This part rides up and down a column and guides a horizontal boom across its front. Measure from the boom's centre, across then up. Eight size 20 guide blocks bolt on, each 77.5 x 44 mm with four M5 threads at 36 x 32 mm. Four upright blocks go behind at ±85 and -114 or +139; four level ones in front at ±95 and ±50. The boom passes 27 mm ahead of the front face.

Also fixed are a nut bracket behind (four M8, ±36, ±10) and, in front, two stop collars (M6, ±70, 0), a motor bracket (M6, -118 and -85, +170; its foot covers -160 to -73 by +99 to +180) and bellows (M4, ±45, -147.5 and +172.5). Side sheets, 270 mm over all, take M5 screws at -130, -100, 0 and +100. The boom weighs about 60 kg; its centre shifts up to 200 mm off the middle. 60 a year.

Everything but the side sheets bolts to one of two parallel faces, so this is a single plate of S235, 264 x 335 x 15 mm. The boom's shift makes 60 x 9.81 x 0.2 = 118 N·m. Over the 253 mm between the rear blocks that is under 500 N, so flatness matters more than strength.

Front and rear blocks lie at different heights, and each set's screws can be reached from the opposite face. The rear blocks' screws are countersunk, because the motor bracket lies flat over some of them; the boom itself would clear a 5 mm cap head by 22 mm.

The plate is laser cut, and the blocks' seats are milled 1 mm deep on both faces. In front, the lower edge of each seat is a shoulder on which the blocks rest, so the boom's weight does not hang on M5 screws alone. At 15 mm the side edges also take M5 threads. The seats are masked for painting.

The part in FreeCAD (millimetres):

```python
"""Saddle, laid on its back: X runs across and Y up from the boom's centre, Z forward from the rear face."""

import FreeCAD as App
import Part
from FreeCAD import Vector

PX = Vector(1, 0, 0)
NX = Vector(-1, 0, 0)
PZ = Vector(0, 0, 1)
PITCH = {3: 0.5, 4: 0.7, 5: 0.8, 6: 1, 8: 1.25, 10: 1.5, 12: 1.75, 16: 2, 20: 2.5}
CLEAR = {3: 3.4, 4: 4.5, 5: 5.5, 6: 6.6, 8: 9, 10: 11, 12: 13.5, 16: 17.5}


def grid(us, vs):
    return [(u, v) for u in us for v in vs]


def row(count, pitch, centre=0):
    return [centre + pitch * (k - (count - 1) / 2) for k in range(count)]


def lay(pattern, z):
    """A flat pattern at height z."""
    return [Vector(u, v, z) for u, v in pattern]


SEAT = 1  # depth of the seats that are milled for the guide blocks
BLOCK_W = 44
BLOCK_HOLES = grid((-18, 18), (-16, 16))
SADDLE_CLIP_Z = -130
RACK_MODULE = 2
RACK_H = 20
PINION_TEETH = 22
RACK_PITCH_LINE, PINION_R = RACK_H - RACK_MODULE, RACK_MODULE * PINION_TEETH / 2
LIFT_GAUGE = 170
SADDLE_T = 15
SADDLE_W = 264
SADDLE_Z = (1105, 1440)
BELLOWS_HOLES = (-45, 45)
BELLOWS_LAP = 7.5
LIFT_BLOCK_Z = (SADDLE_Z[0] + 41, SADDLE_Z[1] - 41)
NUT_BRACKET_BOLTS = grid((-36, 36), (-10, 10))
SKIRT_HOLES = row(3, 100)
BOOM_Z = 1260
BOOM_GAUGE = 100
BOOM_BLOCK_Y = (-95, 95)
TUBE_TOP = 75
BOOM_RACK_Z = TUBE_TOP + 2  # the boom's rack stands clear of the boom's tube, so that its mesh with the motor's pinion can be set
BOOM_PINION_Y, BOOM_PINION_Z = -118, BOOM_RACK_Z + RACK_PITCH_LINE + PINION_R
BOOM_MOTOR_BOLTS = [(0, 53), (33, 53)]
SADDLE_STOPS = [(70, 0), (-70, 0)]  # steel collars, which the boom's buffers meet


def block(x, y, z):
    return Part.makeBox(x[1] - x[0], y[1] - y[0], z[1] - z[0], Vector(x[0], y[0], z[0]))


def both(size):
    return (-size / 2, size / 2)


def drill(shape, points, way, d, depth):
    """Holes that enter faces which look along way."""
    return shape.cut([Part.makeCylinder(d / 2, depth, p, way * -1) for p in points])


def tap(shape, points, way, m, depth):
    """Blind threads; the core hole goes three pitches deeper."""
    shape = drill(shape, points, way, m, depth)
    return drill(shape, points, way, round(m - PITCH[m] + 0.001, 1), depth + 3 * PITCH[m])


def countersink(shape, points, way, m, depth):
    shape = drill(shape, points, way, CLEAR[m], depth)
    return shape.cut([Part.makeCone(1.12 * m, 0, 1.12 * m, p, way * -1) for p in points])


LIFT_BLOCKS = grid(both(LIFT_GAUGE), [z - BOOM_Z for z in LIFT_BLOCK_Z])
BOOM_BLOCKS = grid(BOOM_BLOCK_Y, both(BOOM_GAUGE))
SADDLE_LIFT_HOLES = [(y + v, z + u) for y, z in LIFT_BLOCKS for u, v in BLOCK_HOLES]
SADDLE_BOOM_HOLES = [(y + u, z + v) for y, z in BOOM_BLOCKS for u, v in BLOCK_HOLES]
SADDLE_SPAN = tuple(z - BOOM_Z for z in SADDLE_Z)
SADDLE_BELLOWS_HOLES = grid(BELLOWS_HOLES, (SADDLE_SPAN[0] + BELLOWS_LAP, SADDLE_SPAN[1] - BELLOWS_LAP))
SKIRT_SCREWS = [*SKIRT_HOLES, SADDLE_CLIP_Z]
SADDLE_BACK_SEATS = [(SADDLE_SPAN[0], LIFT_BLOCKS[0][1] + 41), (LIFT_BLOCKS[1][1] - 41, SADDLE_SPAN[1])]
SADDLE_FRONT_SEATS = [(z - BLOCK_W / 2, z + BLOCK_W / 2 + 1) for z in both(BOOM_GAUGE)]  # the blocks rest on the lower shoulders


def make_saddle():
    p = block(both(SADDLE_W), SADDLE_SPAN, (0, SADDLE_T))
    for spans, z in ((SADDLE_BACK_SEATS, 0), (SADDLE_FRONT_SEATS, SADDLE_T - SEAT)):
        for span in spans:
            p = p.cut(block(both(SADDLE_W), span, (z, z + SEAT)))
    p = drill(p, lay(SADDLE_STOPS, SADDLE_T), PZ, 6, SADDLE_T)
    p = countersink(p, lay(SADDLE_LIFT_HOLES, SADDLE_T), PZ, 5, SADDLE_T)
    p = drill(p, lay(SADDLE_BOOM_HOLES, SADDLE_T), PZ, CLEAR[5], SADDLE_T)
    p = drill(p, lay(NUT_BRACKET_BOLTS, SADDLE_T), PZ, CLEAR[8], SADDLE_T)
    p = drill(p, [Vector(BOOM_PINION_Y + u, BOOM_PINION_Z + v, SADDLE_T) for u, v in BOOM_MOTOR_BOLTS], PZ, 6, SADDLE_T)
    for side, way in ((-1, NX), (1, PX)):
        p = tap(p, [Vector(side * SADDLE_W / 2, v, SADDLE_T / 2) for v in SKIRT_SCREWS], way, 5, 11)
    return drill(p, lay(SADDLE_BELLOWS_HOLES, SADDLE_T), PZ, 4, SADDLE_T)


result = make_saddle()
Part.show(result)
```
